Three corners of a belt loop have pulleys that only turn the belt, and each needs an upright shaft that stands out above its bearings; that makes 60 a year. Taking the upper bearing's top face as zero, two sealed 35 x 72 x 17 bearings with a 41 mm spacer between them occupy the 75 mm below and must be held on the shaft, with 5 mm free beneath them. Above, the pulley's hub has a 45 mm bore, must stand at +11.5 mm and is gripped by a keyless bush up to +40, while the belt pulls up to 7.1 kN sideways at +36 mm.

No torque leaves this shaft, so bending decides. The belt's 7.1 kN acts 44.5 mm above the upper bearing's middle: 316 N m, or 75 MPa in a 35 mm section. That is modest for 42CrMo4, turned and ground on its seats.

The hub rests on a 52 mm collar whose top is at 11.5 mm. Directly on the bearing a collar that wide would rub the seal, so the first 2 mm are a 45 mm neck that touches only the inner ring.

The head stays a plain 45 mm cylinder for the locking bush, which needs no key.

Below the bearings a groove 33 mm across takes a standard circlip. It can sit there because the bending has died out at the lower bearing. The shaft ends 5 mm past the bearings and is 120 mm long in all.

The part in build123d (millimetres):

```python
"""Idler shaft."""

from build123d import *

BEAM = 60
PLATE_T = 20
BELT_Z = 35
PULLEY_T = 33
PULLEY_Z = BELT_Z - PULLEY_T / 2
DISH_DEPTH = 16
HUB_FLANGE = 7
HUB_SINK = 4
HUB_L = 28
HUB_TOP = PULLEY_Z + PULLEY_T - DISH_DEPTH - HUB_SINK + HUB_FLANGE
GRIP_PROUD = 0.5
SHAFT_TOP_D = 45
SHAFT_D = 35
BEARING_W = 17
SEAT_OVER, TAIL_UNDER = 0.01, 0.02  # the shaft is k6 in the bearings; g6 below them, so that they pass its tail freely
SHAFT_COLLAR_D, SHAFT_NECK = 52, 2  # the hub stands on this collar, which sets the pulley's height; an idler's neck clears the bearing's seal
HOUSING_LIP = 4
SPACER_L = 41
SHAFT_GROOVE = (33, 1.6)
HOUSING_Z = -PLATE_T - BEAM
JOURNAL = 2 * BEARING_W + SPACER_L
SHOULDER_Z = HOUSING_Z + HOUSING_LIP + JOURNAL
IDLER_TAIL = 5
LEAD = 0.5  # lead-in chamfers
UP = (Align.CENTER, Align.CENTER, Align.MIN)


def half_section(points):
    with BuildSketch(Plane.XZ) as section:
        Polygon(*points, align=None)
    return section.sketch


SHAFT_HEAD, HUB_SEAT = HUB_TOP + GRIP_PROUD - SHOULDER_Z, HUB_TOP - HUB_L - SHOULDER_Z


def pulley_shaft(d, tail, neck=0):
    """Origin at the shoulder on the upper bearing."""
    top, collar, seat, r, end = SHAFT_TOP_D / 2, SHAFT_COLLAR_D / 2, (d + SEAT_OVER) / 2, (d - TAIL_UNDER) / 2, -JOURNAL - tail
    shoulder = [(top, 0), (top, neck)] if neck else []
    with BuildPart() as shaft:
        revolve(half_section([(0, end), (r - 2 * LEAD, end), (r, end + 2 * LEAD), (r, -JOURNAL), (seat, -JOURNAL), (seat, 0), *shoulder, (collar, neck),
                              (collar, HUB_SEAT), (top, HUB_SEAT), (top, SHAFT_HEAD - 2 * LEAD), (top - 2 * LEAD, SHAFT_HEAD), (0, SHAFT_HEAD)]), Axis.Z)
    return shaft.part


def sleeve(inner, outer, length):
    with BuildPart() as part:
        Cylinder(outer / 2, length, align=UP)
        Cylinder(inner / 2, length, align=UP, mode=Mode.SUBTRACT)
    return part.part


with BuildPart() as shaft:
    add(pulley_shaft(SHAFT_D, IDLER_TAIL, SHAFT_NECK))
    add(Pos(Z=-JOURNAL - SHAFT_GROOVE[1]) * sleeve(SHAFT_GROOVE[0], SHAFT_TOP_D, SHAFT_GROOVE[1]), mode=Mode.SUBTRACT)

result = shaft.part
```
